A kiosk of about 390 kg rolls on six levelling castors, and this part joins each of them to the frame. The castor's top plate is 90 x 90 mm and 4 mm thick, with four 9 mm holes on a 70 mm square. Centred above it runs a steel frame tube 40 mm wide, and 40 mm above the tube's underside lies the floor sheet. On an uneven floor two opposite castors can carry nearly everything, a leaning guest's 500 N included: about 2.2 kN each. Castors must be replaceable from below by one person. The kiosk stands indoors on floors that are mopped; 600 pieces are needed a year.

The castor is wider than the tube, so I need a flat plate that is welded to the tube and offers threads outside it. Mild steel S235 welds to the frame and is coated with it. The outline is 90 x 90, like the castor's plate. The four M8 threads on the 70 mm square lie with their edges 11 mm clear of the tube, which leaves room for the weld.

Threads in the plate itself mean that nobody has to hold a nut under the floor sheet. That sets the thickness: 8 mm gives M8 a full diameter of engagement. Strength asks for less. If half of the 2.2 kN comes in at the screws, 15 mm outside the tube, 16.5 N m on the section of 90 x 8 mm at the tube's edge gives 17 MPa. The blank is laser cut with 4 mm corners, and tapped in a jig.

The part in CadQuery (millimetres):

```python
"""Castor pad."""

import cadquery as cq

SEAT = 90
SEAT_T = 8

result = (
    cq.Workplane("XY")
    .box(SEAT, SEAT, SEAT_T, centered=(True, True, False))
    .edges("|Z")
    .fillet(4)
    .faces(">Z")
    .workplane(origin=(0, 0, SEAT_T))
    .rarray(70, 70, 2, 2)
    .hole(8)
)
```
